- Seals a thin plastic motor cover to a machined metal housing.
- Datum: the motor's axis, y up, in the joint's plane.
- Both faces share one outline: 116 mm wide, flat on top at y = 74 with 10 mm corners, and a half circle of 58 mm radius below, centred at y = -12. The housing's face is 10 mm wide at the sides and round the bottom, and 25 mm at the top.
- The motor and its cables pass through the middle, within 40 mm either side of the axis and up to y = 48. The gasket goes on over the motor's plugs, which reach y = 52.
- Four screws at (±52.5, 68) and (±52.5, -12), in 5 mm spacer sleeves that hold the faces 1 mm apart.
- The cover's rim is 2.5 mm thick and can press only lightly between screws. Round each screw the cover has a solid foot of 7.5 mm radius.
- Dust and splashes, IP54, 5 to 40 °C; 300 a year.

Between the two lower screws the rim runs π × 58 = 182 mm round the bottom with nothing to pull it down. Solid rubber would push such a thin rim away there. Closed-cell foam yields under a light force and still keeps water out, so I use 1.5 mm sheet, which the sleeves let down to 1 mm: a third of its thickness.

The band is 10 mm wide all round, much wider than the rim, so it can be handled without tearing. The rim presses only the band's outer 2.5 mm, so the gasket's edge must lie flush with the housing's: 1 mm too far in leaves 1.5 mm of foam under the rim. The holes are 5.3 mm, free on the sleeves, which keep the gasket in place at the screws; round the bottom it is laid flush by eye before the screws are tightened. At the lower screws 1.8 mm of foam remains on the inner side, and the top corners keep 1.3 mm outside the hole.

Laser cutting from sheet needs no die, which suits 300 pieces a year.

The part in build123d (millimetres):

```python
"""Cover gasket. Closed-cell foam, which seals under the light force that the cover's rim gives between its screws"""

from build123d import *

FOAM_T = 1.5
HOUSING_HALF, HOUSING_TOP, HOUSING_ROUND_Y, HOUSING_CORNER_R = 58, 74, -12, 10
ROOM_HALF = 48
ROOM_CORNER_R = 11
COVER_SCREWS = [(side * 52.5, y) for y in (68, HOUSING_ROUND_Y) for side in (1, -1)]
SLEEVE_HOLE = 5.3
DOWN = (Align.CENTER, Align.CENTER, Align.MAX)


def face_at(z, way=1):
    """The places of holes in a face at z that looks up (1) or down (-1)."""
    return lambda points: Locations(*[Location((x, y, z), (0 if way > 0 else 180, 0, 0)) for x, y in points])


def bore(diameter, depth, lead=0):
    Cylinder(diameter / 2, depth, align=DOWN, mode=Mode.SUBTRACT)
    if lead:
        Cone(diameter / 2, diameter / 2 + lead, lead, align=DOWN, mode=Mode.SUBTRACT)


def d_outline(half, top, corner_r, z=0):
    """The drives' outline: flat on top, round below."""
    with BuildSketch(Plane.XY.offset(z)) as outline:
        with BuildLine():
            Polyline((-half, HOUSING_ROUND_Y), (-half, top), (half, top), (half, HOUSING_ROUND_Y))
            ThreePointArc((half, HOUSING_ROUND_Y), (0, HOUSING_ROUND_Y - half), (-half, HOUSING_ROUND_Y))
        make_face()
        fillet(outline.vertices().group_by(Axis.Y)[-1], corner_r)
    return outline.sketch


with BuildPart() as gasket:
    extrude(d_outline(HOUSING_HALF, HOUSING_TOP, HOUSING_CORNER_R), FOAM_T)
    extrude(d_outline(ROOM_HALF, HOUSING_TOP - HOUSING_HALF + ROOM_HALF, ROOM_CORNER_R), FOAM_T, mode=Mode.SUBTRACT)
    with face_at(FOAM_T)(COVER_SCREWS):
        bore(SLEEVE_HOLE, FOAM_T)

result = gasket.part
```
